The nose wheel of a small aircraft hangs in a trailing fork made of two flat bars, 4 mm thick, with inner faces 39.5 mm apart. Three cross members tie the bars together, and one design should do for all: the wheel's axle, in ball bearings of 8 mm bore; the pivot, in an 8.05 mm hole through a 22 mm wide strut; and the anchor for a tension spring's hook.

The bars have 5.2 mm holes there for M5 screws from outside, which may reach 8 mm in. In a hard landing the spring pulls 0.9 kN at mid-length, and the pivot carries 1.36 kN. Mud and rain reach everything. Ninety are wanted a year.

Three jobs with the same span and nearly the same bore can share one plain pin. It measures 7.98 mm over its plating, which slides into the bearings and turns in the strut, and is cut to 39.5 mm, so the screws clamp the bars hard against its ends.

The pivot is worst: 678 N a side, at 14.25 mm, bends it with 9.7 N m. On 46 mm³ that is 210 MPa. The spring's pull makes 194 MPa. 42CrMo4 carries both with a wide margin, and zinc plating keeps rust off. The zinc adds about 8 µm a side, so the steel is turned to 7.96 mm first; turned to 7.98 mm, it would come out at 7.996 mm and could jam in a bearing, whose bore may be as small as 7.992 mm.

A 4.2 mm hole runs right through, so one drilling serves both threads and saves a little weight near the axis, where the steel does least. Each end is tapped M5, 10 mm deep, for 8 mm of screw. Chamfers of 0.3 mm lead the pin into the bearings.

CAD program (CadQuery, mm):

```python
"""Fork pin. Axle, pivot and spring anchor of the nose fork."""

import cadquery as cq

TAP_DRILL = {3: 2.5, 4: 3.3, 5: 4.2, 6: 5, 8: 6.8}
WHEEL_BEARING = (8, 12.5, 22, 7)
SPACER_L = 8.5
BOSS_HALF = SPACER_L / 2 + WHEEL_BEARING[3]
FORK_HALF = BOSS_HALF + SPACER_L

PIN_D = 7.98
PIN_THREAD = 10

result = (
    cq.Workplane("XY")
    .circle(PIN_D / 2)
    .extrude(FORK_HALF, both=True)
    .faces("|Z")
    .edges("%CIRCLE")
    .chamfer(0.3)
    .faces(">Z")
    .workplane()
    .hole(TAP_DRILL[5])
    .faces(">Z")
    .workplane()
    .hole(5, PIN_THREAD)
    .faces("<Z")
    .workplane()
    .hole(5, PIN_THREAD)
)
```
